- The moving finger of a small robot's left hand.
- It turns 40° outward about a fore-and-aft axis, 12 mm outward of the hand's centre line and 18 mm below the wrist face.
- Servo horn: its face is 16 mm ahead of the hand's middle plane, with four M2 threads, 3.7 deep, on a 12 mm circle at 45°.
- The servo's body stays still beside the jaw. Its end lies from 12 mm ahead to 14 mm behind the middle plane, and its rounded corners reach 13.3 mm from the axis.
- Behind the servo the hand's frame stands still too: a plate 25 wide on the centre line, from 14 to 17 mm behind the middle plane and down to 36 mm below the wrist face.
- The fixed palm fills the hand inward of a slanting edge. This runs from 11.6 mm outward of the centre line, 17.2 mm below the wrist face, to 5 mm outward, 60 mm below. Only a round opening about the jaw's axis, 22 across, is free inward of it, from 15.5 mm ahead of the middle plane out through the palm's front.
- Closed, the jaw completes a hand 66 wide, 60 deep and 86 long. It meets a fixed finger on the centre line, where a rubber pad, 16 × 7 × 1.5, sits 79.5 mm below the wrist.
- Torque: 0.6 N m lasting, 2.4 at stall.
- Needed: 100 a year, painted white like the rest of the body.

All torque enters at the horn and leaves at the tip, 61.5 mm lower: 9.8 N in use, 39 N at stall. A solid cheek in front of the servo joins the two, so the thin skin is not the load path.

The hub is 21 mm across and sits on the horn with four M2 screws. At stall each carries 2.4 / (4 × 0.006) = 100 N. With 3 mm of nylon under the heads that is 17 MPa of bearing pressure, which PA12 takes.

The servo's end stands inside the jaw's sweep. A round pocket of 15 mm radius about the axis clears its corners by 1.7 mm at every angle.

The closing face stops 0.5 mm short of the centre line. The pad's recess lets the rubber stand out by that much, so the tips meet first. Above them, half of an 18 × 30 mm oval is cut out for small objects.

Sintered PA12 gives solid cheek, pocket and outer skin in one piece.

The part in CadQuery (millimetres):

```python
"""Left jaw."""

import math
import cadquery as cq


def across(half):
    return -half, half


def polar(d, count, start=0):
    return [(d / 2 * math.cos(a), d / 2 * math.sin(a)) for a in (math.radians(start + 360 * k / count) for k in range(count))]


CLEAR = {2: 2.4, 2.5: 2.9, 3: 3.4, 4: 4.5}
WALL = 2
JAW_AT = (-12, -18)
JAW_HUB = 21
HORN_Y = -16
HORN_CIRCLE = 12
SERVO_Y = (-12, 14)
SERVO_Z = (-28, -8)
PALM_FLOOR, JAW_POCKET = SERVO_Z[0] - 11, 30                       # the servo's room in the palm and in the jaw
GRIP_Z, GRIP = -60, (9, 15)                                        # the opening between the fingers
PAD, PAD_Z = (16, 7, 1.5), -79.5                                   # rubber finger tips
HAND_ROWS = ((-86, 10, 7, 2), (-82, 19, 12, 2.4), (-73, 27, 18, 2.6), (-60, 31.5, 24, 2.8), (-44, 33, 29, 3), (-28, 33, 30, 3.2),
             (-12, 31.5, 28, 3.2), (-4, 28, 25, 3.2), (0, 23, 21, 3.2))


def at_y(y):
    """Sketch axes x, z; it extrudes forward, toward -y."""
    return cq.Workplane("XZ", origin=(0, y, 0))


def block(x, y, z):
    """A box between two values on each axis."""
    size = [abs(b - a) for a, b in (x, y, z)]
    return cq.Workplane("XY").box(*size).translate(tuple(sum(span) / 2 for span in (x, y, z)))


def rounds(d, span, points):
    """Bosses or holes along y; points are (x, z)."""
    return at_y(max(span)).pushPoints(points).circle(d / 2).extrude(max(span) - min(span))


def oval(a, b, n, z):
    """A section between ellipse and rectangle."""
    ways = [(math.cos(t), math.sin(t)) for t in (math.radians(50 + 10 * k) for k in range(36))]
    reach = [(abs(c) ** n + abs(s) ** n) ** (-1 / n) for c, s in ways]
    points = [cq.Vector(a * r * c, b * r * s, z) for r, (c, s) in zip(reach, ways)]
    return cq.Wire.assembleEdges([cq.Edge.makeSpline(points, periodic=True, parameters=list(range(37)))])


def even(rows, count=22):
    """Rows at even steps, on curves through the given ones that never overshoot them."""
    steps = [math.hypot(b[0] - a[0], max(abs(b[1] - a[1]), abs(b[2] - a[2]))) for a, b in zip(rows, rows[1:])]
    rates = [[(v - u) / h for u, v in zip(a, b)] for a, b, h in zip(rows, rows[1:], steps)]
    slopes = [rates[0], *([2 * p * q / (p + q) if p * q > 0 else 0 for p, q in zip(a, b)] for a, b in zip(rates, rates[1:])), rates[-1]]
    out = []
    for i in range(count):
        s, k = i * sum(steps) / (count - 1), 0
        while k < len(steps) - 1 and s > steps[k]:
            s, k = s - steps[k], k + 1
        t, h = s / steps[k], steps[k]
        out.append([(1 + 2 * t) * (1 - t) ** 2 * a + t * (1 - t) ** 2 * h * p + t * t * (3 - 2 * t) * b + t * t * (t - 1) * h * q
                    for a, b, p, q in zip(rows[k], rows[k + 1], slopes[k], slopes[k + 1])])
    return out


def skin(rows, wall=0):
    """A smooth body through the rows; with a wall, the room inside it, which runs out past both ends."""
    rows, sections = even(rows), []
    for k, (h, a, b, n) in enumerate(rows):
        before, after = rows[max(k - 1, 0)], rows[min(k + 1, len(rows) - 1)]
        a, b = (half - min(wall * math.hypot(1, (after[i] - before[i]) / (after[0] - before[0])), 0.7 * half) for i, half in ((1, a), (2, b)))
        h += 0.02 * wall * ((k == len(rows) - 1) - (k == 0))
        sections.append(oval(a, b, n, h))
    return cq.Workplane(obj=cq.Solid.makeLoft(sections))


ALL = (-300, 300)


def hand_shell():
    room = skin(HAND_ROWS, WALL).intersect(block(ALL, ALL, (PALM_FLOOR, -WALL)))
    grip = at_y(50).center(0, GRIP_Z).ellipse(*GRIP).extrude(100)
    pads = block(across(PAD[2]), across(PAD[0] / 2 + 0.2), [PAD_Z + z for z in across(PAD[1] / 2 + 0.2)])
    return skin(HAND_ROWS).cut(room).cut(grip).cut(pads)


HORN_SCREWS = [(JAW_AT[0] + u, JAW_AT[1] + v) for u, v in polar(HORN_CIRCLE, 4, 45)]


def make_jaw():
    x, z = JAW_AT
    hub = rounds(JAW_HUB, (HORN_Y - 15, HORN_Y), [JAW_AT]).faces("<Y").edges().fillet(1.5)
    # a solid cheek from the hub to the finger, and a back round the servo's end
    core = (
        block((-40, 0), (-40, SERVO_Y[1] - 1), (PALM_FLOOR - 1, z + 1))
        .cut(rounds(JAW_POCKET, (HORN_Y, 40), [JAW_AT]))
        .intersect(skin(HAND_ROWS, WALL / 2))                        # as far as the middle of the shell's wall
    )
    side = (
        at_y(50)
        .polyline([(x - 0.4, z), (x - 40, z), (x - 40, -100), (-0.5, -100), (-0.5, GRIP_Z - 1), (-6, GRIP_Z - 1)])
        .close()
        .extrude(100)
    )
    return (
        hand_shell()
        .union(core)
        .intersect(side)
        .union(hub)
        .cut(rounds(CLEAR[2], (-40, HORN_Y), HORN_SCREWS))
        .cut(rounds(4.6, (-40, HORN_Y - 3), HORN_SCREWS))
    )


result = make_jaw().mirror("YZ")
```
